This elbow ends the arch of a fire monitor and feeds the swivel about which the nozzle tilts.
- Datum: the tilt axis, and the end face of the swivel's housing on it.
- Housing: socket M99 x 1.5 with a 95 mm pilot bore, 34.5 deep; a drain hole, 8.8 mm wide at the bore and centred 28 mm in, must stay open. Two M5 set screws lie 5 mm in, opposite each other and square to the plane of the bend. They must fix the angle.
- Supply pipe: 102 mm outside, its axis square to the tilt axis and 60 mm beyond the housing's face. It ends 149.5 mm from the tilt axis and is welded on; its 92.9 spigot is 7.8 long, with a flat 1.5 deep on the outside of the bend.
- Loads: 1.2 MPa; up to 8.5 kN of water thrust pulling the joint apart; jet moments of 594 N·m at the thread and 921 at the weld.
- Flow 80 L/s; 200 a year.

Only 60 mm separates the housing's face from the supply pipe's axis, so the bend is tight: its radius is 59.25, and the joint's half turn back from home takes the other 0.75. A cored sand casting in A356 gives that shape in one piece that can be welded.

The pipe is 102 over 90. The core narrows to 80 under the spigot, leaving 5.4 mm below the O-ring groove, and again at the weld socket. Behind the thread the relief is 96.8 over 80. The jet bends it with 594,000 / 47,500 = 12.5 MPa and the thrust adds under 4, which is low for cast aluminium. The weld is worse off: on 102 over 93 the jet gives up to 921,000 / 32,200 = 28.6 MPa and the thrust about 6. That is under half of the 80 MPa or so at which A356 yields as cast, about what welding leaves of its strength, but the weld must go through the full 4.5 mm of wall. As drawn it can't be relied on to: the socket's rim is square and butts against the pipe's shoulder, too thick a closed joint for TIG from outside. The rim must get a 3.5 mm bevel at 45° round its outer edge, which leaves a 1 mm land over the pipe's spigot.

The O-ring sits on the pilot beyond the thread, so it seals at any angle. Two milled slots take the set screws; they are long enough for one pitch of travel, so the elbow can always be turned back to its place. A flat in the weld socket sets the other end.

CAD program (build123d, mm):

```python
"""Tilt elbow. Z is the tilt axis, pointing away from the housing; z = 0 is the spigot's shoulder, 0.75 beyond the housing's end face. The supply pipe joins from +Y."""

import math
from build123d import *

TILT_X, TILT_Z, TILT_MOUTH_Y = -130, 215, 68
LEAD_IN = 0.5
PLAY = 0.1  # on the diameter of pilots and spigots
SMALL_DEPTH = 2.1
SMALL_W = 3.6
UP = (0, 0, 1)
DOWN = (0, 0, -1)
MINUS_Y = (0, -1, 0)
PIPE_D, PIPE_BORE = 102, 90
RISER_THREAD = 99
JOINT_PITCH = 1.5
JOINT_L = 24
JOINT_THREAD_L = 11
JOINT_STEP = 4
JOINT_SEAL_Z = 20.2
JOINT_SCREW = 5
JOINT_SCREW_Z = 5
JOINT_SLOT_DEPTH = 3
END_BORE = 80
FLARE_L = 35
ARCH_Z = 428
RISER_END = 146
RETURN_BEND = 100
SPIGOT_D, SPIGOT_L, SPIGOT_FLAT, SPIGOT_CORNER = 93, 8, 1.5, 10  # the weld socket for the supply pipe; its flat sets the angle for welding
ELBOW_SCREWS, ELBOW_GAP = (-90, 90), JOINT_PITCH / 2  # the tilt housing's set screws, from the elbow's inner side; it stands half a turn back from home
RETURN_SPAN = math.hypot(TILT_X, ARCH_Z - TILT_Z)
TILT_HOUSING_L = 118  # the swivel's housing, from its mouth to its end face


def polar(r, angle, z=0):
    return Vector(r * math.cos(math.radians(angle)), r * math.sin(math.radians(angle)), z)


def outline(points, plane=Plane.XY):
    """A face through points (u, v); (u, v, radius) is reached by an arc, anticlockwise if the radius is positive."""
    edges = []
    for a, b in zip(points, points[1:] + points[:1]):
        p, q = Vector(*a[:2]), Vector(*b[:2])
        if len(b) == 3:
            sag = abs(b[2]) - math.sqrt(max(b[2] ** 2 - (q - p).length ** 2 / 4, 0))
            edges.append(Edge.make_three_point_arc(p, (p + q) / 2 + (q - p).normalized().cross(Vector(UP)) * math.copysign(sag, b[2]), q))
        elif (q - p).length > 1e-6:
            edges.append(Edge.make_line(p, q))
    return Face(Wire(edges)).moved(plane.location)


def plain(d, z0, z1, low=LEAD_IN, high=LEAD_IN):
    """A straight contour with a chamfer at each end; negative chamfers suit a bore."""
    return [(d / 2 - low, z0), (d / 2, z0 + abs(low)), (d / 2, z1 - abs(high)), (d / 2 - high, z1)]


def band(r0, r1, z, width):
    """The section of a groove centred on z."""
    return outline([(r0, z - width / 2), (r1, z - width / 2), (r1, z + width / 2), (r0, z + width / 2)], Plane.XZ)


def centreline(start, corner, end, radius):
    """Two runs at a right angle, and the bend between them."""
    start, corner, end = Vector(start), Vector(corner), Vector(end)
    back, on = (start - corner).normalized() * radius, (end - corner).normalized() * radius
    return Wire([Edge.make_line(start, corner + back), Edge.make_tangent_arc(corner + back, -back, corner + on), Edge.make_line(corner + on, end)])


def pipe_section(line, distance, d):
    """A disc square to a centreline, `distance` along it."""
    share, across = distance / line.length, (line % 0).cross(line % 1)
    return Face(Wire.make_circle(d / 2, Plane(line @ share, x_dir=(line % share).cross(across), z_dir=line % share)))


def pipe(line, d):
    return Solid.sweep(pipe_section(line, 0, d), line)


def necked_core(line, first, last):
    """The core of a bend: END_BORE for the lengths `first` and `last` at its ends, flaring to PIPE_BORE between them."""
    end = line.length
    stations = [(0, END_BORE), (first, END_BORE), (first + FLARE_L, PIPE_BORE), (end - last - FLARE_L, PIPE_BORE), (end - last, END_BORE), (end, END_BORE)]
    with BuildPart() as core:
        for (a, d0), (b, d1) in zip(stations, stations[1:]):
            sections = [pipe_section(line, a, d0), pipe_section(line, b, d1)]
            sweep(sections if d0 != d1 else sections[0], line.trim(a / end, b / end), multisection=d0 != d1)
    return core.part


def slot_outline(x0, x1, width, plane=Plane.XY, y=0):
    with BuildSketch(plane) as slot:
        with Locations(((x0 + x1) / 2, y)):
            SlotOverall(x1 - x0, width)
    return slot.sketch


def along(section, origin, axis):
    """A half section about Z, set on another axis."""
    return section.moved(Plane(origin, z_dir=axis).location)


def trim(contour, origin, axis):
    """Turns away all that lies outside and beyond an end's contour (radius, z), z rising toward the end."""
    (r, z0), z1 = contour[0], contour[-1][1]
    revolve(along(outline(contour + [(0, z1), (0, z1 + 9), (r, z1 + 9)], Plane.XZ), origin, axis), Axis(origin, axis), mode=Mode.SUBTRACT)


def joint_spigot(d, rim):
    return [(rim / 2 + 2, 0), *plain(d, 0, JOINT_THREAD_L + 0.5, 0, 1)[1:], *plain(d - JOINT_STEP - PLAY, JOINT_THREAD_L + 0.5, JOINT_L, 0)[1:]]


def joint_grooves(d):
    """The spigot's thread relief and O-ring groove."""
    return [(d / 2 - 1.1, 1.25, 2.5), ((d - JOINT_STEP) / 2 - SMALL_DEPTH, JOINT_SEAL_Z, SMALL_W)]


def joint_slot(d, at, way, out):
    width, floor = JOINT_SCREW + 0.05, Vector(at) + Vector(out) * (d / 2 - JOINT_SLOT_DEPTH)
    return slot_outline(JOINT_SCREW_Z - width / 2 - 0.2, JOINT_SCREW_Z + width / 2 + JOINT_PITCH + 0.2, width, Plane(floor, x_dir=way, z_dir=out))


def cut_spigot(d, rim, at, way, outs):
    trim(joint_spigot(d, rim), at, way)
    for floor, z, width in joint_grooves(d):
        revolve(along(band(floor, d, z, width), at, way), Axis(at, way), mode=Mode.SUBTRACT)
    for out in outs:
        extrude(joint_slot(d, at, way, out), 2 * JOINT_SLOT_DEPTH, mode=Mode.SUBTRACT)


def flatted_spigot(d, plane):
    """The outline of a welded joint, with its flat toward the plane's -X."""
    with BuildSketch(plane) as section:
        Circle(d / 2)
        with Locations((SPIGOT_FLAT - d / 2, 0)):
            Rectangle(d, d, align=(Align.MAX, Align.CENTER), mode=Mode.SUBTRACT)
        fillet([v for v in section.vertices() if v.X < 0], SPIGOT_CORNER)
    return section.sketch


RETURN_BACK = RISER_END + RETURN_BEND
ELBOW_Y = TILT_MOUTH_Y + TILT_HOUSING_L + ELBOW_GAP
ELBOW_BEND, ELBOW_END = RETURN_BACK - ELBOW_Y, RETURN_SPAN - RETURN_BEND
ELBOW_SPIGOT = (RISER_THREAD, PIPE_D, (0, 0, 0), DOWN, [polar(1, 90 + angle) for angle in ELBOW_SCREWS])
ELBOW_SOCKET = Plane((0, ELBOW_END, ELBOW_BEND), x_dir=DOWN, z_dir=MINUS_Y)


def elbow_line(beyond):
    return centreline((0, 0, -JOINT_L - beyond), (0, 0, ELBOW_BEND), (0, ELBOW_END + beyond, ELBOW_BEND), ELBOW_BEND)


def elbow_core(beyond=1):
    return necked_core(elbow_line(beyond), JOINT_L + beyond, SPIGOT_L + beyond)


with BuildPart() as elbow:
    add(pipe(elbow_line(0), PIPE_D))
    add(elbow_core(), mode=Mode.SUBTRACT)
    cut_spigot(*ELBOW_SPIGOT)
    extrude(flatted_spigot(SPIGOT_D, ELBOW_SOCKET), SPIGOT_L, mode=Mode.SUBTRACT)

result = elbow.part
```
